The headlight of a driverless floor machine sits back in the nose of its plastic hood. Design the surround that joins lamp and hood, 200 a year, in the hood's colour.

On the centre line, y rearward, z up from the floor: the hood is 3.35 mm thick and leans back, its outside at y -568 at z 440 and y -542 at z 540. It has an elliptical opening, 113.2 wide and 104.2 high, centred at z 487.

The lamp is a 76 mm cylinder of 190 g, its axis level at z 497 and its front at y -524. It goes in from behind. Light should spread to the sides and down to the floor, but not up into people's eyes. The front gets brushed by clothing and washed. Small moulds can be bought.

The light's spread shapes the funnel. From the lamp it opens by about 21° to each side and 24° downward, while its upper edge runs nearly level. That edge alone doesn't keep light out of people's eyes: as the hood leans back, it ends only about 20 mm ahead of the lamp, and light from the lamp's middle can rise past it by up to 63°. So the lamp's designer is asked for a dipped beam, cut off at the level, in the same 76 mm body of 190 g, and to choose the lamp before the mould is made. The round collar doesn't set which way up the lamp sits, and lets it tilt by up to 2.1° (0.1 mm of play at the front and 0.27 at the rear, over 10). So the lamp is lit before its adhesive sets, with the bezel held as it stands in the hood, and is turned and tilted until the cut-off on a wall lies level and no higher than the lamp's axis. How much stray light still rises is to be tested.

The front edge is trimmed to the hood's own curve and fills the opening flush, so there is no lip to catch clothing. It is bonded there with 0.1 mm all round.

Behind the funnel, a collar 10 mm long holds the lamp in a 76.2 mm bore, also for bonding. The bore widens to the rear by 1° and the funnel to the front, so a plain two-part mould opens without slides.

Walls are about 2 mm thick, and 2.7 mm at most at the front edge, even enough to avoid sink marks under paint. ABS takes the hood's paint. A formed sheet could make the funnel, but not an accurate collar facing the other way.

The model, in CadQuery:

```python
"""Lamp bezel."""

import math
import cadquery as cq


def tan(angle):
    return math.tan(math.radians(angle))


HALF = 330  # half the width
FRONT = -575
GLUE = 0.1
DRAFT = 1
CROWN_LINE = [(-592, 300), (-579, 395), (-568, 440), (-556, 490), (-542, 540), (-512, 620), (-447, 696), (-360, 754), (-205, 813), (-82, 843), (50, 867), (200, 887), (350, 900), (526, 907), (760, 909)]
RIDGE_LINE = [(-591, 300), (-577, 400), (-566, 450), (-550, 520), (-517, 612), (-455, 691), (-338, 761), (-175, 820), (0, 854), (173, 875), (350, 885), (526, 886), (760, 884)]
CREASE_LINE = [(-574, 300), (-561, 400), (-546, 450), (-523, 505), (-479, 566), (-404, 616), (-308, 657), (-221, 688), (-132, 715), (-41, 737), (51, 755), (145, 769), (241, 779), (340, 785), (526, 789), (860, 790)]
RIDGE_ROWS = [(-260, 220, 45, 0), (-100, 220, 45, -3), (80, 222, 36, -6), (250, 226, 26, 2), (450, 230, 16, 13), (660, 234, 11, 12), (860, 240, 10, 9), (1050, 249, 10, 6), (1240, 258, 13, 5), (1480, 270, 18, 5)]
LAMP_Z, LAMP_MOUTH, LAMP_RIM = 487, (56, 49), (56.5, 52)  # the recess: height of its middle, half its width and height
LAMP_AT, LAMP_D, LAMP_SEAT, BEZEL_WALL = (-524, 497), 76, 10, 2.2


def guide(points):
    """A side-view curve as heights (z - y) over stations along the hood (y + z)."""
    curve = cq.Edge.makeSpline([cq.Vector(y + z, z - y, 0) for y, z in points])
    return [p.toTuple()[:2] for p in curve.positions([k / 400 for k in range(401)])]


GUIDES = [guide(line) for line in (CROWN_LINE, RIDGE_LINE, CREASE_LINE)]


def between(rows, station, column=1):
    k = min(max(sum(row[0] <= station for row in rows), 1), len(rows) - 1)
    a, b = rows[k - 1], rows[k]
    return a[column] + (b[column] - a[column]) * (station - a[0]) / (b[0] - a[0])


def hood_poles(station):
    """Half of the hood's section at a station: crown, ridge, hollow shoulder and crease, as (x, height)."""
    crown, ridge, crease = (between(line, station) / math.sqrt(2) for line in GUIDES)
    x, soft, hollow = (sum(between(RIDGE_ROWS, station + d, k) for d in (-90, -45, 0, 45, 90)) / 5 for k in (1, 2, 3))
    top = lambda u: (u, crown + (ridge - crown) * (u / x) ** 2)
    shoulder = lambda f: (x + (HALF - x) * f, ridge + (crease - ridge) * f - 4 * hollow * f * (1 - f))
    near = soft / math.hypot(HALF - x, crease - ridge)
    return [top(0), top(0.4 * x), top(x - 2.2 * soft), top(x - soft), top(x), shoulder(0.6 * near), shoulder(1.3 * near), shoulder(0.7), shoulder(1), shoulder(1.25)]


def pole_spline(p):
    """The uniform cubic B-spline with the given poles, drawn through its knots."""
    knots = [
        p[0],
        (p[1] * 3 + p[2] * 7 + p[3] * 2) * (1 / 12),
        *((p[k - 1] + p[k] * 4 + p[k + 1]) * (1 / 6) for k in range(3, len(p) - 3)),
        (p[-4] * 2 + p[-3] * 7 + p[-2] * 3) * (1 / 12),
        p[-1],
    ]
    ends = [(p[1] - p[0]) * 3, (p[-1] - p[-2]) * 3]
    return cq.Edge.makeSpline(knots, tangents=ends, parameters=[float(k) for k in range(len(knots))], scale=False)


def hood_section(station):
    half = hood_poles(station)
    poles = [(-x, h) for x, h in half[:0:-1]] + half
    corners = [poles[-1], (poles[-1][0], -400), (poles[0][0], -400), poles[0]]
    plane = cq.Plane(origin=(0, station / 2, station / 2), xDir=(1, 0, 0), normal=(0, -1, -1))
    curve = pole_spline([plane.toWorldCoords(p) for p in poles])
    corners = [plane.toWorldCoords(p) for p in corners]
    return cq.Wire.assembleEdges([curve, *(cq.Edge.makeLine(p, q) for p, q in zip(corners, corners[1:]))])


def hood_body():
    """The solid under the hood's crown, which the lamps are let into."""
    first, last = RIDGE_ROWS[0][0], RIDGE_ROWS[-1][0]
    sections = [hood_section(first + (last - first) * k / 29) for k in range(30)]
    return cq.Workplane(obj=cq.Solid.makeLoft(sections))


def lamp_funnel(wall=0):
    y, z = LAMP_AT
    return (
        cq.Workplane("XZ", origin=(0, FRONT + 4, LAMP_Z))
        .ellipse(LAMP_MOUTH[0] + wall, LAMP_MOUTH[1] + wall)
        .copyWorkplane(cq.Workplane("XZ", origin=(0, y, z)))
        .circle(LAMP_D / 2 + GLUE + wall)
        .loft()
    )


bore, outside, lean = LAMP_D + 2 * GLUE, LAMP_D + 2 * (GLUE + BEZEL_WALL), 2 * LAMP_SEAT * tan(DRAFT)
hood = hood_body()
seat = (
    cq.Workplane("XY", origin=(0, *LAMP_AT))
    .polyline([
        (outside / 2, 0),
        ((outside - lean) / 2, LAMP_SEAT),
        ((bore + lean) / 2, LAMP_SEAT),
        (bore / 2, 0),
    ])
    .close()
    .revolve(360, (0, 0), (0, 1))
)
bezel = (
    cq.Workplane("XZ", origin=(0, FRONT - 20, LAMP_Z))
    .ellipse(*LAMP_RIM)
    .extrude(-80)
    .cut(hood.translate((0, BEZEL_WALL + 0.5, 0)))
    .union(lamp_funnel(BEZEL_WALL))
    .intersect(hood)
    .cut(lamp_funnel())
    .union(seat)
)

result = bezel
```
